Under the clear lid of a pool cleaner, something must take the jet of dirty water that rises from the inlet, so that it does not strike the lid itself. Measured from the robot's middle (x rearward) and the floor (z), the inlet's mouth is a slot 22 × 146 at x 75, z 78, with about 1.3 m/s of flow. The lid offers four bosses with pilots for 2.2 mm screws: at x 52, z 212.5 and x 112, z 207.5, both at y ±70. Its inner face lies at z 221.7 at x 34 and z 211 at x 146 on the centre line, and falls about 4 mm by y ±100. Stay ahead of x 155, where the grip of the basket's folded handle begins. 20,000 a year.

The jet spreads as it rises, so the liner is a shallow pan of about 114 × 194 mm, wider than the 146 mm slot on both sides. Its floor slopes from z 210 at the front to 200 at the rear, following the lid, and its rim stands 7 mm high to stiffen it.

The load is only moving water, so 1.8 mm of ABS is enough. It is moulded in a pale colour with a straight pull; the walls lean 3° for release.

At each screw the floor rises in a small well to meet the lid's boss, 4 to 4.5 mm above the pan's underside. The screw head sits up inside that well. A 6.5 mm screw through the 1.8 mm seat leaves 4.7 mm of thread in the lid.

The part in build123d (millimetres):

```python
"""Lid liner. The pale pan under the lid, which takes the jet from the inlet."""

from math import acos, hypot, radians, sin, tan
from build123d import *

CUT = Mode.SUBTRACT
KEEP = Mode.INTERSECT
SIDES = (-1, 1)
DRAFT = 1.0
FINE_DRAFT = 0.6
FAR = 400  # beyond every piece
CLEAR = {2.2: 2.6, 2.9: 3.3, 3.5: 3.9, 4.2: 4.6}
LINER_X, LINER_Z, LINER_Y = (34, 146), (210, 200), 96
LINER_SCREWS = [(x, s * 70, z) for x, z in ((52, 212.5), (112, 207.5)) for s in SIDES]


def outline(points):
    """A flat face through (u, v) corners; a third number rounds that corner."""
    spots, edges = [], []
    for k, (u, v, *r) in enumerate(points):
        here = Vector(u, v)
        if not r or not r[0]:
            spots.append([here])
            continue
        a, b = ((Vector(*points[j % len(points)][:2]) - here).normalized() for j in (k - 1, k + 1))
        half = acos(a.dot(b)) / 2
        spots.append([here + a * (r[0] / tan(half)), here + (a + b).normalized() * (r[0] / sin(half) - r[0]), here + b * (r[0] / tan(half))])
    for spot, following in zip(spots, spots[1:] + spots[:1]):
        if len(spot) == 3:
            edges.append(Edge.make_three_point_arc(*spot))
        edges.append(Edge.make_line(spot[-1], following[0]))
    face = Face(Wire(edges))
    return face if face.normal_at().Z > 0 else -face


def across(points, y0=-FAR, y1=FAR):
    """An outline in (x, z), drawn across from y0 to y1."""
    return Solid.extrude(Plane.XZ.offset(-y0) * outline(points), (0, y1 - y0, 0))


def turned(*points):
    """An outline in (r, z), revolved about z."""
    return Solid.revolve(Plane.XZ * outline(points), 360, Axis.Z)


def peg(d, z0, z1, draft=FINE_DRAFT):
    """A round post or hole, d across at z0, that narrows toward z1 by the draft."""
    return turned((0, z0), (d / 2, z0), (d / 2 - abs(z1 - z0) * tan(radians(draft)), z1), (0, z1))


def rod(d, z0, z1):
    return peg(d, z0, z1, 0)


def drafted(shape, z0, z1, draft):
    """shape(more) is an outline that is symmetric about x, so much wider; it is shape(0) at z0 and narrows toward z1 by the draft."""
    tall = abs(z1 - z0)
    wide, narrow = (z0, z1) if draft >= 0 else (z1, z0)
    face = shape(max(-tall * tan(radians(draft)), 0))
    solid = Solid.extrude_taper(face, (0, 0, tall), abs(draft)) if draft else Solid.extrude(face, (0, 0, tall))
    return Pos(0, 0, wide) * Rot(180 * (narrow < wide), 0, 0) * solid


def pad(length, width, r, z0, z1, draft=DRAFT):
    """A rounded rectangle, of that size at z0, that narrows toward z1 by the draft."""
    return drafted(lambda more: outline([(i * (length / 2 + more), j * (width / 2 + more), r and r + more) for i, j in ((1, 1), (-1, 1), (-1, -1), (1, -1))]),
                   z0, z1, draft)


def height(line, x):
    (x0, z0), (x1, z1) = line
    return z0 + (z1 - z0) * (x - x0) / (x1 - x0)


def shifted(line, by):
    """A line in (x, z), moved square to itself; upward if it runs toward +x."""
    (x0, z0), (x1, z1) = line
    k = by / hypot(x1 - x0, z1 - z0)
    return [(x - k * (z1 - z0), z + k * (x1 - x0)) for x, z in line]


def under(line, lift=0.0):
    """All that lies below a line of the side view."""
    line = shifted(line, lift)
    return across([(-FAR, height(line, -FAR)), (FAR, height(line, FAR)), (FAR, -FAR), (-FAR, -FAR)])


def liner_body(t):
    (x0, x1), (z0, z1) = LINER_X, LINER_Z
    return (Pos((x0 + x1) / 2, 0) * pad(x1 - x0 - 2 * t, 2 * (LINER_Y - t), 20 - t, 190, 230, -3)).cut(under(((x0, z0), (x1, z1)), t))


with BuildPart() as liner:
    add(liner_body(0))
    add(liner_body(1.8), mode=CUT)
    add(under(((LINER_X[0], LINER_Z[0] + 7), (LINER_X[1], LINER_Z[1] + 7))), mode=KEEP)
    for x, y, z in LINER_SCREWS:
        with Locations((x, y)):
            add((Pos(0, 0, z) * peg(9.2, 0, -8, -DRAFT) & Pos(-x, -y) * liner_body(0.9)))
            add([peg(5.6, z - 1.8, z - 10, -DRAFT), rod(CLEAR[2.2], z - 2, z)], mode=CUT)

result = liner.part
```
